A 14 mm hexagon shaft leaves a bearing plate and crosses a conveyor at 75 rpm. Where it leaves, the bore must be closed and the shaft covered, without touching it.

From the plate's face inward, the bore is 42 mm for 4 mm, then 43 mm, with a bearing 7 mm deep. From the face outward there are two situations, and one part should serve both. In two places a guard tube, 25 mm outside and 21 mm inside, arrives with its end 3 to 4 mm off the plate and needs holding in line. In the other two a hood's flat wall, with a 21 mm opening for the shaft, stands 11.8 mm off the plate. The part must go on and off by hand. No load but the tube's weight; 400 a year.

Both situations need a collar round the shaft, so one piece can do both. It is turned from acetal bar, which is springy enough for a snap fit and needs no mould at 400 a year.

In the plate sit six milled fingers on a 41.9 mm ring, with barbs of 42.7 mm that catch behind the 4 mm land. They end 0.6 mm before the bearing. Outside, a 46 mm rim, 3 mm thick, covers the bore's edge. From it a cone rises to 11 mm, which leaves 0.8 mm to the hood's wall, too little for a finger.

The cone holds a socket of 25.3 mm, 8 mm deep, for the tube. At the tip 2.35 mm of wall remains round it. The socket's floor lies 3 mm off the plate, so a tube that ends up to 4 mm off it is still held. The through bore is 21 mm, like the tube's, and clears the hexagon's 16.2 mm corners by 2.4 mm all round.

The part in build123d (millimetres):

```python
"""Tube flange."""

from build123d import *

CAP_HOLE = 42
CAP_LAND = 4
CAP_D = 50
PLUG_NECK, PLUG_BARB, PLUG_LEAD, PLUG_L, PLUG_HOLLOW = CAP_HOLE - 0.1, CAP_HOLE + 0.7, 1.7, 6.4, 40
PLUG_GAP = 16
PLUG_GAPS = (30, 90, 150)
TUBE_D, TUBE_WALL, SOCKET_D, CONE_D, CONE_T, CONE_H = 25, 2, 25.3, 46, 3, 11
UP = (Align.CENTER, Align.CENTER, Align.MIN)


def half_section(points):
    """The half section (radius, z) of a round piece."""
    with BuildSketch(Plane.XZ) as section:
        Polygon(*points, align=None)
    return section.sketch


PLUG_BACK = (PLUG_BARB - PLUG_NECK) / 2  # the barb's back slopes at 45 degrees
PLUG = [(PLUG_BARB / 2 - 0.7, -PLUG_L), (PLUG_BARB / 2, PLUG_LEAD - PLUG_L), (PLUG_BARB / 2, -CAP_LAND - PLUG_BACK), (PLUG_NECK / 2, -CAP_LAND), (PLUG_NECK / 2, 0)]
CONE_RIM = [(CONE_D / 2, 0), (CONE_D / 2, CONE_T), (18, CONE_T), (15, CONE_H)]
TUBE_BORE = TUBE_D - 2 * TUBE_WALL


def between_fingers():
    """What is cut from a plug, so that its barbs can spring."""
    with BuildSketch() as room:
        Circle(PLUG_HOLLOW / 2)
        for angle in PLUG_GAPS:
            Rectangle(CAP_D, PLUG_GAP, rotation=angle)
    return room.sketch


def tube_socket(outside, floor):
    with BuildPart() as socket:
        revolve(half_section([(TUBE_BORE / 2, outside[0][1]), *outside, (TUBE_BORE / 2, outside[-1][1])]), Axis.Z)
        with Locations((0, 0, floor)):
            Cylinder(SOCKET_D / 2, outside[-1][1], align=UP, mode=Mode.SUBTRACT)
    return socket.part


with BuildPart() as flange:
    add(tube_socket(PLUG + CONE_RIM, CONE_T))
    extrude(between_fingers(), -PLUG_L, mode=Mode.SUBTRACT)

result = flange.part
```
